- Carries the circuit of a 14 g toy quadcopter and stiffens its arms, clamped between two thin shells. 500,000 a year.
- Datum: craft centre, rear at +y.
- Four motor cans, 6.0 dia., pass through it at radius 22.5 on the diagonals; the shells hold them, and the board mustn't.
- Shell clips stand round each motor axis at inner radius 4.8, over 102° centred on the outward diagonal.
- Screws of 1.2 mm pass at radius 14.7 on the diagonals.
- A slide switch has two 0.75 mm pegs at (±1.5, 8.3).
- Two 0.8 mm cell leads come up at (8, ±2.9) and are soldered on top.
- Rotors of 30 mm turn above it; their downwash should pass freely.
- Current: up to 5 A in bursts. Every tenth of a gram counts.

Since the board already has to reach all four motors, it is made stiff enough to be the frame: 0.8 mm FR4, etched and routed. A full square between the motor axes would be simple, but it weighs more and blocks the rotors. Four scallops of 15 mm radius leave a 20 mm waist and take away about 390 mm², or 0.6 g.

The arms narrow to 5.4 mm and end in rings of 9.4 mm outside, which leaves 0.1 mm to the clips. Their 6.2 mm bores clear the cans by 0.1 mm all round, so that the shells alone set the motors. The inner corners are rounded to 1 mm.

Screw holes are 1.4 mm. The switch pegs get 0.9 mm holes, which place the switch for soldering. The cell leads get 0.9 mm holes too.

The model, in CadQuery:

```python
"""Flight board."""

import math
import cadquery as cq

ARM = 22.5
ARM_ANGLES = (45, 135, 225, 315)
BOARD_T = 0.8
WAIST, FLANK_R, RING_R = 10, 15, 4.7
SCREW_AT = 14.7
SCREW_D = 1.2
MOTOR_D = 6
RING_BORE = MOTOR_D + 0.2
SWITCH_Y = 8.3
PEG_APART = 3
PEG_HOLE = 0.9
CELL_HOLE = 0.9
CELL_PADS = ((8, 2.9), (8, -2.9))


def polar(radius, angle):
    return (
        radius * math.cos(math.radians(angle)),
        radius * math.sin(math.radians(angle)),
    )


# corner where the flank on +x runs into the first motor ring
flank_x = WAIST + FLANK_R
ring_x, ring_y = polar(ARM, ARM_ANGLES[0])
reach = math.hypot(ring_x - flank_x, ring_y)
turn = math.atan2(ring_y, ring_x - flank_x) + math.acos(
    (reach**2 + FLANK_R**2 - RING_R**2) / (2 * reach * FLANK_R)
)
corner_x = flank_x + FLANK_R * math.cos(turn)
corner_y = FLANK_R * math.sin(turn)
corner_r = math.hypot(corner_x, corner_y)
corner_angle = math.degrees(math.atan2(corner_y, corner_x))

# each quarter is a hollow flank followed by a motor ring
outline = cq.Workplane("XY").moveTo(*polar(corner_r, -corner_angle))
for angle in ARM_ANGLES:
    flank = angle - 45
    outline = outline.threePointArc(
        polar(WAIST, flank), polar(corner_r, flank + corner_angle)
    ).threePointArc(
        polar(ARM + RING_R, angle), polar(corner_r, flank + 90 - corner_angle)
    )

result = (
    outline.close()
    .extrude(BOARD_T)
    .edges("|Z")
    .fillet(1)
    .faces(">Z")
    .workplane(origin=(0, 0, 0))
    .polarArray(ARM, ARM_ANGLES[0], 360, 4)
    .hole(RING_BORE)
    .faces(">Z")
    .workplane(origin=(0, 0, 0))
    .polarArray(SCREW_AT, ARM_ANGLES[0], 360, 4)
    .hole(SCREW_D + 0.2)
    .faces(">Z")
    .workplane(origin=(0, 0, 0))
    .pushPoints([(-PEG_APART / 2, SWITCH_Y), (PEG_APART / 2, SWITCH_Y)])
    .hole(PEG_HOLE)
    .faces(">Z")
    .workplane(origin=(0, 0, 0))
    .pushPoints(CELL_PADS)
    .hole(CELL_HOLE)
)
```
